- Holds an action camera on a robot and lets it be tilted by hand. Three per robot, 60 a year.
- Datum: the socket in the camera's base, x along the line of sight of one camera and against that of the other two, y to the side, z up, in mm.
- Camera: 1/4-20 UNC socket at the origin, with 3.1 mm locating holes at x ±7.5. It must not twist. Its screw comes from below and has a 12 mm head.
- Fixed bracket: an upright face at y 13.5, with a 0.5 friction washer in front of it.
- Tilt axis: along y, 11 below the camera's base. An M3 thumb screw comes through the bracket from outside and must find a thread here.
- The bracket has an arc slot for a 3 mm stop pin at x −4.9, z −14.5.
- Load: a 30 N push, up to 74 from the tilt axis.
- Outdoor air, drips.

The camera needs a level seat and the bracket an upright face, so an angle folded once from 3 mm 5052 sheet does both jobs.

The screw head sets the ear's place. It reaches 6 mm from the socket, and the bend begins at 7 mm, so the head lies flat. The ear's outer face is then at y 13, which leaves the 0.5 mm for the washer. The seat ends at y −6.5, just past the head on the other side.

The ear is rounded to 11 mm about the tilt axis. At 3 mm it gives the thumb screw six turns of M3 thread. A full push puts 30 × 74/6 = 370 N on the stop pin, or 41 MPa on average in its hole. But the 6 mm pin stands 3 mm out, and the slot pushes it about 1.75 mm off the ear, so the hole's mouth sees 41 × (1 + 6 × 3.25/3) = 310 MPa. 5052-H32 yields in bearing at 220 to 250 MPa, so the mouth gives a little. The pin then bears on 1.83 mm of the hole one way and 1.17 mm the other, at 370/(3 × 0.66) = 187 MPa, and holds.

Two pins pressed into 3 mm holes beside the 6.6 mm screw hole keep the camera from twisting. All holes lie near the bend, which would distort them, so they are finished after folding. The part is painted green.

The model, in build123d:

```python
"""Camera cradle. The camera stands on z = 0, its socket at the origin; two pins keep it from turning."""

from math import cos, radians, sin
from build123d import *

PLATE = 3
DECK_Y = 60
PIN_D = 3
PIN_R = 6
EAR_R = 11
TRIPOD_PINS = 15
CRADLE_EAR_Y, CRADLE_EDGE_Y, CRADLE_DROP, CRADLE_PIN_ANGLE = 13, -6.5, 11, 54
FROM_TOP = (Align.CENTER, Align.CENTER, Align.MAX)


def polar(radius, angle, centre=(0, 0)):
    return (centre[0] + radius * cos(radians(angle)), centre[1] + radius * sin(radians(angle)))


def facing(normal, points):
    """Places on a face, each with Z along the face's outward normal."""
    return [Plane(point, z_dir=normal).location for point in points]


def up(points, z):
    return facing((0, 0, 1), [(x, y, z) for x, y in points])


def holes(places, diameter, depth):
    with Locations(*places):
        Cylinder(diameter / 2, depth, align=FROM_TOP, mode=Mode.SUBTRACT)


def channel(half_width, thickness, plane):
    """A U of sheet that stands on the plane's X axis, with its inner faces at half_width and bends of one thickness."""
    height = 200
    with BuildSketch(plane) as sketch:
        with Locations((0, height / 2)):
            RectangleRounded(2 * (half_width + thickness), height, 2 * thickness)
            RectangleRounded(2 * half_width, height - 2 * thickness, thickness, mode=Mode.SUBTRACT)
    return sketch.sketch


CRADLE_PIN = polar(PIN_R, 270 - CRADLE_PIN_ANGLE, (0, -CRADLE_DROP))
CRADLE_HOLE, CRADLE_PIN_HOLE = facing((0, 1, 0), [(0, CRADLE_EAR_Y, -CRADLE_DROP), (CRADLE_PIN[0], CRADLE_EAR_Y, CRADLE_PIN[1])])
CRADLE_LOCATORS, TRIPOD_HOLE = [(e * TRIPOD_PINS / 2, 0) for e in (-1, 1)], 6.6

with BuildPart() as part:
    extrude(channel(CRADLE_EAR_Y - PLATE, PLATE, Plane((0, 0, 0), x_dir=(0, -1, 0), z_dir=(1, 0, 0))), EAR_R, both=True)
    split(bisect_by=Plane.ZX.offset(CRADLE_EDGE_Y))
    with BuildSketch(Plane.XZ):
        Rectangle(2 * EAR_R, CRADLE_DROP, align=(Align.CENTER, Align.MAX))
        with Locations((0, -CRADLE_DROP)):
            Circle(EAR_R)
    extrude(amount=DECK_Y, both=True, mode=Mode.INTERSECT)
    holes(up([(0, 0)], 0), TRIPOD_HOLE, PLATE)
    holes([*up(CRADLE_LOCATORS, 0), CRADLE_PIN_HOLE], PIN_D, PLATE)
    holes([CRADLE_HOLE], 3, PLATE)

result = part.part
```
